Job: one arm of the cross that carries four clear roof sheets over a machine guard.

Neighbours, measured along the bar from the face of the long crossbar:
- At 0: the long crossbar, 40 mm square. An M8 stud passes through its middle and stands out 20 mm.
- At 865 mm: the guard's top rail, 40 mm square, with an 8.2 mm T-slot facing the bar. A 7 mm hole through the rail gives access for a key.
- On both sides: 6 mm sheets of 5.8 kg each, whose edges reach 10 mm into the bar and must be free to grow. Each sheet rests on four bars.

The top must lie flush with the crossbar and the rail. Twenty are needed a year.

The bar must hold sheet edges loosely on both sides and join a neighbour at each end. A 40 x 40 mm T-slotted profile in 6063 does both. Its 8.2 mm slot mouths take the 6 mm sheets with room to grow, so no clips or screws are needed along the edges.

I saw it to 865 mm and tap both ends M8 in the core hole. One end screws on to the crossbar's stud with 20 mm of thread. The other takes a button screw whose head slides into the rail's slot and is tightened through the rail.

A quarter of each of two sheets is 28 N, and the bar itself weighs 17 N. Over 865 mm that bends it by less than 0.1 mm. No other holes are needed. It is anodised like the frame round it.

The part in OpenSCAD (millimetres):

```openscad
// Guard half bar, along z with its middle at the origin: the long crossbar's face is at z = 432.5, the rail's at z = -432.5.

$fn = 96;
eps = 0.01;

// a T-slot profile series
slot_mouth = 8.2;
slot_lip = 3.5;
slot_wide = 20;
slot_flank = 7;
slot_floor = 9;
slot_deep = 12.5;
slot_core = 6.8;
slot_corner = 5;

cabinet_x = 1850;
profile_edge = 1.5;
guard_front_sill_z = cabinet_x - 80;
guard_half_bar = [40, 40, (guard_front_sill_z - 40) / 2];

// One T-slot, open toward +y with its mouth at y = 0.
module tee() {
    half = [
        [slot_mouth / 2, eps],
        [slot_mouth / 2, -slot_lip],
        [slot_wide / 2, -slot_lip],
        [slot_wide / 2, -slot_flank],
        [slot_floor / 2, -slot_deep]
    ];
    polygon(concat(
        [for (p = half) [-p.x, p.y]],
        [for (i = [len(half) - 1 : -1 : 0]) half[i]]
    ));
}

// A T-slot profile of one cell.
module profile_section(size) {
    difference() {
        offset(r = profile_edge) offset(delta = -profile_edge)
            square([size.x, size.y], center = true);

        for (angle = [0, 90, 180, 270])
            rotate(angle) translate([0, size.y / 2]) tee();

        circle(d = slot_core);

        for (x = [-1, 1], y = [-1, 1])
            translate([x * (size.x - 1.8 * slot_corner) / 2, y * (size.y - 1.8 * slot_corner) / 2])
                square(slot_corner, center = true);
    }
}

linear_extrude(height = guard_half_bar.z, center = true)
    profile_section(guard_half_bar);
```
